- Links a linear module's guide blocks and ball nut to the saddle of a cantilever arm above it.
- Datum: z from the module's underside, y from the screw's axis, x from the carriage's middle.
- Guide blocks: four, 34 x 56.8 mm, tops at z = 42, centres at x = ±37, y = ±39, M4 threads 26 x 26 mm apart. The front pair sets the direction.
- Screw at z = 32. Nut: 28 mm body 47 mm long, 48 mm flange with flats 40 mm apart, above and below, and four M5 holes on a 38 mm circle at 45°. It must centre itself.
- Module: floor at z = 8, side walls from |y| = 59.5 to 67.5, up to z = 48.
- A fixed dust cover passes through, |y| up to 55, z = 57 to 68.
- Saddle: 135 mm square, underside at z = 74, M5 screws at x = ±60, y = ±62, two 4 mm dowels at x = 0, y = ±62.
- Sensor flag: two M3 screws 8 mm apart, on the rear side, centred on x = 40 at z = 64.
- Loads: 55 N m about x, 2,000 N peak thrust.
- 150 a year.

The dust cover stands still, so the carriage passes below it and rises on both sides. I mill it from 6061 plate on four sides.

A 14 mm slab lies on the guide blocks, 1.5 mm clear of the module's walls. Two wings, 10.5 mm wide, rise to the saddle. The cover has 2 mm at each side and 1 mm beneath. The 55 N m puts 55 / 0.124 / 2 = 222 N on a saddle screw.

The nut's boss hangs between the guide blocks with 1 mm each side. Its seat is bored to 28.5 mm, and the 0.5 mm of room lets the nut find its screw before the flange is tightened. Shoulders 2.5 mm deep locate the front guide blocks, and the dowel holes are reamed into the wings, so the arm is squared to the rail. The M4 screws go in from above, in counterbores, before the cover is fitted.

CAD program (CadQuery, mm):

```python
"""X carriage. Runs under the cover and rises on both sides of it; the nut's boss hangs between the guide blocks."""

import math
import cadquery as cq


def pair(a, middle=0):
    return [middle - a, middle + a]


def grid(us, vs):
    return [(u, v) for u in us for v in vs]


PITCH = {3: 0.5, 4: 0.7, 5: 0.8, 6: 1, 8: 1.25}
CLEAR = {3: 3.4, 4: 4.5, 5: 5.5, 6: 6.6, 8: 9}
COUNTERBORE = {3: 6.5, 4: 8, 5: 10, 6: 11}
DOWEL = 4
DOWEL_TIGHT = 3.98
DATUM = 2.5  # the milled shoulder that a reference rail or guide block is pushed against
LEAD_IN = 0.5
GUIDE15_H = 24
GUIDE15_HOLES = grid(pair(13), pair(13))
GUIDE15_W = 34
NUT16 = dict(screw=16, body=28, long=47, flange=48, flats=40, thick=10, pcd=38, angle=45, bolt=5)  # DIN 69051 form B, without its two middle holes
NUT_FLOAT = 0.5  # the nut centres itself on its screw: it is run up to the screw's tail bearing before its flange is screwed tight
X_NUT_SEAT = NUT16["body"] + NUT_FLOAT
X_HALF = 67.5
X_WALL = 8
X_FLOOR = 8
X_RAIL_Y, X_SEAT = 39, 18
X_AXIS_Z = 32
X_FLAG_X = 40
CARRIAGE, CARRIAGE_FLOOR, CARRIAGE_TOP, WING_Z, WING_Y = 135, 56, 74, 50, 57
X_GUIDE_TOP = X_SEAT + GUIDE15_H
X_GUIDES = grid(pair(37), pair(X_RAIL_Y))
X_GUIDE_HOLES = [(x + u, y + v) for x, y in X_GUIDES for u, v in GUIDE15_HOLES]
SADDLE_HOLES = grid(pair(60), pair(62))
SADDLE_DOWELS = grid([0], pair(62))


def mirrored(half):
    """A whole outline from its right half."""
    return half + [(-u, v) for u, v in half[::-1] if u]


def block(x0, x1, y0, y1, z0, z1):
    return cq.Workplane("XY", origin=(x0, y0, z0)).box(x1 - x0, y1 - y0, z1 - z0, centered=False)


def turned(places, *profile):
    """Solids of revolution about the normal at each place, from (diameter, z) corners."""
    shape = (
        cq.Workplane("XZ")
        .polyline([(d / 2, z) for d, z in profile])
        .close()
        .revolve(360, (0, 0), (0, 1))
        .val()
    )
    return places.eachpoint(lambda loc: shape.moved(loc), True)


def point(d):
    """The length of a 118 degree drill point."""
    return d / 2 / math.tan(math.radians(59))


def tap(places, d, depth):
    """A blind thread; its core is drilled three pitches deeper."""
    core, floor = d - PITCH[d], depth + 3 * PITCH[d]
    return turned(places, (0, 0), (d, 0), (d, -depth), (core, -depth), (core, -floor), (0, -floor - point(core)))


def ream(places, d, depth, deeper=1):
    """A blind dowel hole with a lead-in; the drill goes deeper than the reamer."""
    core, floor = DOWEL - 0.2, depth + deeper
    return turned(
        places, (0, 0), (d + 0.6, 0), (d, -0.3), (d, -depth), (core, -depth), (core, -floor), (0, -floor - point(core))
    )


X_GUIDE_SEAT = X_GUIDE_TOP + 7
FLAG_HOLES, FLAG_REACH = pair(4), 14  # across, and from the blade

end, body = CARRIAGE / 2, X_HALF - X_WALL - 1.5
boss = end - NUT16["long"] - 3
half = [(body, X_GUIDE_TOP), (body, WING_Z), (X_HALF, WING_Z), (X_HALF, CARRIAGE_TOP), (WING_Y, CARRIAGE_TOP), (WING_Y, CARRIAGE_FLOOR)]

carriage = cq.Workplane("YZ").polyline(mirrored(half)).close().extrude(end, both=True)
carriage = carriage.union(block(boss, end, -21, 21, X_FLOOR + 5.5, X_GUIDE_TOP))
for x0, x1 in ((-end, boss - 20), (boss, end)):  # shoulders for the front guide blocks, with room for the cutter between them
    carriage = carriage.union(block(x0, x1, GUIDE15_W / 2 - X_RAIL_Y, -13, X_GUIDE_TOP - DATUM, X_GUIDE_TOP))

# the nut's seat with its lead-in, the screw's passage and the flange's threads
nut_face = cq.Workplane("YZ", origin=(end, 0, X_AXIS_Z))
seat_end, bore_end = NUT16["long"] + 1, NUT16["long"] + 3
carriage = carriage.cut(
    turned(
        nut_face.pushPoints([(0, 0)]),
        (0, 0),
        (X_NUT_SEAT + 2 * LEAD_IN, 0),
        (X_NUT_SEAT, -LEAD_IN),
        (X_NUT_SEAT, -seat_end),
        (18, -seat_end),
        (18, -bore_end),
        (0, -bore_end),
    )
)
carriage = carriage.cut(tap(nut_face.polarArray(NUT16["pcd"] / 2, 45, 360, 4), 5, 12))

# guide block screws, sunk into the floor between the wings
carriage = (
    carriage.copyWorkplane(cq.Workplane("XY", origin=(0, 0, CARRIAGE_FLOOR)))
    .pushPoints(X_GUIDE_HOLES)
    .cboreHole(CLEAR[4], COUNTERBORE[4], CARRIAGE_FLOOR - X_GUIDE_SEAT)
)

# saddle threads and dowels on top of the wings
top = cq.Workplane("XY", origin=(0, 0, CARRIAGE_TOP))
carriage = carriage.cut(tap(top.pushPoints(SADDLE_HOLES), 5, 12))
carriage = carriage.cut(ream(top.pushPoints(SADDLE_DOWELS), DOWEL_TIGHT, 6))

# flag threads in the back
back = cq.Workplane("ZX", origin=(0, X_HALF, 0))
carriage = carriage.cut(tap(back.pushPoints([(WING_Z + FLAG_REACH, X_FLAG_X + x) for x in FLAG_HOLES]), 3, 6))

result = carriage
```
